- The underwater end of a current profiler: it holds nine sound transducers and closes the housing (IP67). Datum: middle of the lower face, z up.
- Housing: 128 mm outside, 108 bore, end face at z = 40. Four M4 x 25 screws from below, on radius 59 at 45, 135, 225 and 315 degrees. O-ring 104 x 2.5.
- Transducers come in polyurethane cups, to be bonded in so that no air stays on their faces: four of 37 mm, four of 17, one of 43. Depths to the foam's back: 8.5, 7.2 and 11 mm. Each cup has a barb and ends 1 mm short of that.
- The 43 mm one looks straight down. The others slant outward 25 degrees: large at 0, 90, 180, 270, small between.
- Each has a lead of two 1 mm cores, potted in a 4 mm hole. A 5 mm probe looks down.
- Above, circuit boards stand on four M3 posts, radius 46, at 45, 135, 225 and 305 degrees.
- 300 yearly.

Polyurethane resin bonds well to PVC, and PVC turns cleanly. The face is flat to radius 26, enough for the 43 mm cup, then rises as a 25 degree cone. Every slanted cup is level with it along its middle and up to 1.6 mm proud at its sides, so none is sunk where air could stay.

The large pockets sit on radius 45, which leaves 2.2 mm to the rim. The small ones sit on radius 43, clear of the scallops in which the screw heads seat at z = 26. Each pocket has a step for its cup and a groove, 0.6 mm deep, for its barb. They are milled on an angle plate.

A 107.8 mm spigot enters the housing. Its groove is 104 mm at the root, so the 2.5 mm ring is squeezed to 2.0, or 20%.

The inside is an 82 mm room with its floor at z = 25, where the leads emerge and can be potted. The spigot's rim carries the M3 threads, 7 mm deep.

The model, in FreeCAD:

```python
"""Transducer head."""

import math
import FreeCAD as App
import Part
from FreeCAD import Vector

pitches = {3: 0.5, 4: 0.7, 5: 0.8, 6: 1.0, 8: 1.25}
clear = {3: 3.4, 4: 4.5, 5: 5.5, 6: 6.6, 8: 9.0}
body_d = 128
head_h, head_flat_r, beam_angle, beam_r = 40, 26, 25, {"deep": 45, "shallow": 43}
spigot_d = 107.8
spigot_h = 14
seal_root = 104
seal_w = 3.4
seal_z = 5
head_room_d, head_floor = 82, 25
head_screw = 4
head_screw_r = 59
head_seat_z = 26
scallop_w = 10
probe_r, probe_d, lead_d = 27, 5, 4
beams = {"deep": (30, 2, 0.5, 2), "shallow": (10, 0.7, 0.5, 1), "sounder": (36, 4, 1, 4)}
beam_turns = {"deep": (0, 90, 180, 270), "shallow": (45, 135, 225, 315)}
jacket_w = 2
window_t = 2
absorber_t = 4
resin_wall = 1.5
absorber_seat = 1
key_w = 1.5
key_depth = 0.6
key_land = 1
stack_r = 46
stack_screw = 3
stack_thread = 7
stack_turns = (45, 135, 225, 305)
stack_holes = [(stack_r * math.cos(math.radians(a)), stack_r * math.sin(math.radians(a))) for a in stack_turns]
Y, Z = Vector(0, 1, 0), Vector(0, 0, 1)


def polar(r, angle):
    return r * math.cos(math.radians(angle)), r * math.sin(math.radians(angle))


def profile(points):
    """Half the section of a round piece, as radius and height."""
    corners = [Vector(x, 0, z) for x, z in points]
    return Part.Face(Part.makePolygon(corners + corners[:1]))


def core_of(d, pitch=None):
    """The tap drill."""
    return round(d - (pitch or pitches[d]) + 0.01, 1)


def drilled_for(d, depth, pitch=None):
    """How deep a hole is drilled for a blind thread."""
    return depth + math.ceil(3 * (pitch or pitches[d]) + 0.2) / 2


def tapped(d, depth, pitch=None):
    """A blind thread under z = 0, with its drilled end."""
    thread = Part.makeCylinder(d / 2, depth, Vector(), -Z)
    drill = Part.makeCylinder(core_of(d, pitch) / 2, drilled_for(d, depth, pitch), Vector(), -Z)
    return thread.fuse(drill).removeSplitter()


def beam_frames(kind):
    """On the head's face, with z along each beam into the head."""
    if kind == "sounder":
        return [App.Placement()]
    height = (beam_r[kind] - head_flat_r) * math.tan(math.radians(beam_angle))
    tilted = App.Placement(Vector(beam_r[kind], 0, height), App.Rotation(Y, -beam_angle))
    return [App.Placement(Vector(), App.Rotation(Z, turn)) * tilted for turn in beam_turns[kind]]


def beam_levels(kind):
    """Diameter of the absorber's seat, and the depths of matching layer, disc, absorber and floor under the window's face."""
    disc_d, disc_t, match_t, _ = beams[kind]
    return disc_d + 2 * jacket_w, window_t, window_t + match_t, window_t + match_t + disc_t, window_t + match_t + disc_t + absorber_t


head_holes = [polar(head_screw_r, a) for a in beam_turns["shallow"]]
head_rim = (body_d / 2 - head_flat_r) * math.tan(math.radians(beam_angle))
head_top = head_h + spigot_h
probe_at = polar(probe_r, beam_turns["shallow"][0])


def pocket_wall(kind):
    """From the pocket's mouth, past a groove for the window's barb, to the step on which the window stands: radius and depth"""
    seat_d, *_, floor = beam_levels(kind)
    r, step = seat_d / 2 + resin_wall, floor - absorber_seat
    groove = step - key_land
    return [(r, groove - key_w), (r + key_depth, groove - key_w), (r + key_depth, groove), (r, groove), (r, step)]


def pocket(kind):
    seat_d, *_, floor = beam_levels(kind)
    wall = pocket_wall(kind)
    section = profile([(0, -floor), (wall[0][0], -floor), *wall, (seat_d / 2, wall[-1][1]), (seat_d / 2, floor), (0, floor)])
    return section.revolve(Vector(), Z, 360)


def scallop():
    """A screw's seat, round about the z axis and open towards +x."""
    w = scallop_w / 2
    a, b, c, d = Vector(0, w, 0), Vector(0, -w, 0), Vector(scallop_w, -w, 0), Vector(scallop_w, w, 0)
    edges = [
        Part.Arc(a, Vector(-w, 0, 0), b).toShape(),
        Part.LineSegment(b, c).toShape(),
        Part.LineSegment(c, d).toShape(),
        Part.LineSegment(d, a).toShape(),
    ]
    return Part.Face(Part.Wire(edges)).extrude(Vector(0, 0, head_seat_z))


r, spigot, groove = body_d / 2, spigot_d / 2, head_h + seal_z
head = profile([(0, 0), (head_flat_r, 0), (r, head_rim), (r, head_h), (spigot, head_h), (spigot, groove), (seal_root / 2, groove), (seal_root / 2, groove + seal_w), (spigot, groove + seal_w),
                (spigot, head_top - 1), (spigot - 1, head_top), (head_room_d / 2, head_top), (head_room_d / 2, head_floor), (0, head_floor)]).revolve(Vector(), Z, 360)

for kind in beams:
    hollow = pocket(kind)
    lead = Part.makeCylinder(lead_d / 2, head_floor + 2)
    for frame in beam_frames(kind):
        head = head.cut(hollow.transformed(frame.toMatrix()))
        head = head.cut(lead.transformed(frame.toMatrix()))

seat = scallop()
for (x, y), turn in zip(head_holes, beam_turns["shallow"]):
    frame = App.Placement(Vector(x, y, 0), App.Rotation(Z, turn))
    head = head.cut(seat.transformed(frame.toMatrix()))

for x, y in head_holes:
    head = head.cut(Part.makeCylinder(clear[head_screw] / 2, head_top + 2, Vector(x, y, -1)))
head = head.cut(Part.makeCylinder(probe_d / 2, head_top + 2, Vector(*probe_at, -1)))

thread = tapped(stack_screw, stack_thread)
for x, y in stack_holes:
    head = head.cut(thread.translated(Vector(x, y, head_top)))

result = head.removeSplitter()
Part.show(result)
```
